- Closes the motor end of a planetary gearbox's gear chamber and carries the bearing of the input hub.
- Datum: the face on the ring gear, z = 0, positive toward the motor.
- Ring gear: 58 mm barrel, recess 45 mm across and 2.5 deep, four M4 threads on a 51.5 mm circle.
- Motor adapter: seats at z = 11, 58 mm across, with a 38.14 mm through bore to be centred. The same four screws pass through it.
- Bearing: sealed, 30 mm outside, 7 wide, from z = 5.5, held both ways.
- A carrier 40 mm across turns below and reaches z = 1.9 at the end of its float.
- A circlip on the hub sweeps 23.8 mm across, from z = 4.5 to 5.5.
- The hub's clamp jaws start at z = 21.
- Peak torque through the joint: 3.2 Nm.
- 3,000 needed yearly.

The load is small, so what matters is that three fits share one axis: ring, bearing and adapter. I turn the housing from round 6061-T6 bar, with spigot, bearing seat and boss finished in one clamping, then drill and anodise it.

The spigot is 44.96 mm across and 2 mm long, so it stops short of the recess floor. Inside it, a cavity 42 mm across and 5 mm deep from the spigot's end, with its floor at z = 3, leaves the carrier 1 mm all round and 1.1 mm at its end.

A shoulder with a 26.5 mm hole stops the bearing's outer ring and clears the 23.8 mm sweep of the hub's circlip. On the other side a standard bore circlip holds the bearing, in a groove 31.4 mm across and 1.3 mm wide.

The bearing ends 1.5 mm beyond the adapter's face. The seat therefore continues inside a boss 5.5 mm high, and the boss's 38.1 mm outside centres the adapter.

The part in FreeCAD (millimetres):

```python
"""Input housing."""

import FreeCAD as App
import Part
from FreeCAD import Vector

BARREL_D = 58  # the heads of M5 mounting screws pass beside it
RECESS_D = 45  # centres both housings in the ring gear
EDGE = 0.3
NEMA_PILOT = 38.1
SLIP = 0.04  # a spigot's play in its bore
PILOT_BORE = NEMA_PILOT + SLIP  # takes the motor's spigot
SCREW_HOLE = 4.5
SCREW_R, SCREW_ANGLE = (RECESS_D + BARREL_D) / 4, 22.5  # in the middle of the ring's wall
ADAPTER_SCREWS = 4
HOUSING_SPIGOT_H = 2
HOUSING_L, BOSS_H = 11, 5.5
CAVITY_D, CAVITY_DEPTH = 42, 3  # room for the first carrier
SHOULDER_D, SHOULDER_Z = 26.5, 5.5
IN_BEARING_D = 30
IN_BEARING_W = 7
IN_CLIP = dict(groove=31.4, t=1.2, lug=4.8, back=3, hole=2, gap=5.5)  # DIN 472 30 x 1.2
CLIP_PLAY = 0.1

Z_AXIS = Vector(0, 0, 1)


def half_section(*corners):
    """The face of a turned piece, from corners (diameter, z) or (diameter, z, chamfer)."""
    places = [Vector(d / 2, 0, z) for d, z, *_ in corners]
    points = []
    for i, (corner, place) in enumerate(zip(corners, places)):
        if len(corner) == 3:
            for neighbour in (places[i - 1], places[(i + 1) % len(places)]):
                points.append(place + (neighbour - place).normalize() * corner[2])
        else:
            points.append(place)
    return Part.Face(Part.makePolygon(points + points[:1]))


def screw_places(count):
    return [App.Rotation(Z_AXIS, SCREW_ANGLE + i * 360 / count).multVec(Vector(SCREW_R, 0, 0))
            for i in range(count)]


end, spigot, boss = HOUSING_L + BOSS_H, RECESS_D - SLIP, PILOT_BORE - SLIP
housing = half_section(
    (CAVITY_D, -HOUSING_SPIGOT_H), (spigot, -HOUSING_SPIGOT_H, EDGE), (spigot, 0), (BARREL_D, 0, EDGE), (BARREL_D, HOUSING_L), (boss, HOUSING_L), (boss, end, EDGE),
    (IN_BEARING_D, end, EDGE), (IN_BEARING_D, SHOULDER_Z), (SHOULDER_D, SHOULDER_Z), (SHOULDER_D, CAVITY_DEPTH), (CAVITY_D, CAVITY_DEPTH),
).revolve(Vector(0, 0, 0), Z_AXIS, 360)

groove = Part.makeCylinder(IN_CLIP["groove"] / 2, IN_CLIP["t"] + CLIP_PLAY, Vector(0, 0, SHOULDER_Z + IN_BEARING_W))
housing = housing.cut(groove)

for place in screw_places(ADAPTER_SCREWS):
    bottom = place - Z_AXIS * HOUSING_SPIGOT_H
    housing = housing.cut(Part.makeCylinder(SCREW_HOLE / 2, HOUSING_SPIGOT_H + end, bottom))

result = housing
Part.show(result)
```
